- Contact pin that joins a gel tank to the leads in its lid, and parts when the lid is lifted.
- Datum: the face on which the pin seats, axis upright.
- Below, in one place: a 0.8 mm strip over an M3 insert 4 mm long, in a hole 7.5 mm deep. In the other: 2.5 mm of plastic, a 0.5 mm washer, a 0.25 mm wire and a 2.4 mm nut, M3.
- Above: a 4 mm socket bore, 19 mm deep, mouth at 10.4 mm with a 0.4 mm chamfer. The insulating cap around it comes down to 3.4 mm.
- Contact spring: bought lantern type, 8.6 mm long, 3.3 mm inside, 4.2 mm outside when free. It lengthens when squeezed.
- Full diameter must leave the socket within 10 mm of lift.
- Up to 500 V DC and 0.7 A, 100 W at most; salt mist. 32,000 a year.

One pin serves both places if its stem suits the longer stack: 2.5 + 0.5 + 0.25 + 2.4 = 5.65 mm. I make the M3 stem 6.5 mm, which also stays clear of the 7.5 mm hole's end.

The material is free-cutting brass C360, gold-plated against salt and for low contact resistance. Turned from 6 mm hexagon bar, the pin keeps its spanner flats without milling. The hexagon is 3 mm high and ends 0.4 mm below the insulating cap. A 1.5 mm relief under it lets the pin seat flat.

The plug part is 3.9 mm in diameter for the 4 mm bore. Its waist is 3.3 mm across and 9 mm long, so the 8.6 mm spring has 0.4 mm to lengthen.

The pin stands 22 mm high with a 1.5 mm nose radius. Full diameter ends at 20.5 mm, 10.1 mm above the socket's mouth; the bore's 0.4 mm chamfer brings release to 9.7 mm.

The part in FreeCAD (millimetres):

```python
"""Pin."""

import FreeCAD as App
import Part
from FreeCAD import Vector
import math

STEM_D, STEM_L, RELIEF_D, RELIEF_L = 3, 6.5, 2.3, 1.5  # M3
HEX_AF, HEX_H, PIN_D, PIN_H, NOSE_R, WAIST_D, WAIST = 6, 3, 3.9, 22, 1.5, 3.3, (10, 19)


def turned(points):
    """A half outline (r, z), revolved about z."""
    outline = [Vector(r, 0, z) for r, z in points]
    face = Part.Face(Part.makePolygon(outline + outline[:1]))
    return face.revolve(Vector(0, 0, 0), Vector(0, 0, 1), 360)


def pin_outline():
    r, corner = PIN_D / 2, HEX_AF / math.sqrt(3) + 0.1
    return [(0, -STEM_L), (STEM_D / 2 - 0.4, -STEM_L), (STEM_D / 2, 0.4 - STEM_L), (STEM_D / 2, -RELIEF_L), (RELIEF_D / 2, -RELIEF_L), (RELIEF_D / 2, 0),
            (corner, 0), (corner, HEX_H), (r, HEX_H), (r, WAIST[0]), (WAIST_D / 2, WAIST[0]), (WAIST_D / 2, WAIST[1]), (r, WAIST[1]), (r, PIN_H), (0, PIN_H)]


def make_pin():
    """4 mm plug on an M3 stem; origin under the hexagon."""
    pin = turned(pin_outline())
    pin = pin.makeFillet(NOSE_R, [e for e in pin.Edges if e.CenterOfMass.z > PIN_H - 0.01])
    corner = HEX_AF / math.sqrt(3)
    angles = [math.radians(60 * i) for i in range(6)]
    points = [Vector(corner * math.cos(a), corner * math.sin(a), -PIN_H) for a in angles]
    hexagon = Part.Face(Part.makePolygon(points + points[:1]))
    return pin.common(hexagon.extrude(Vector(0, 0, 2 * PIN_H)))


result = make_pin()
Part.show(result)
```
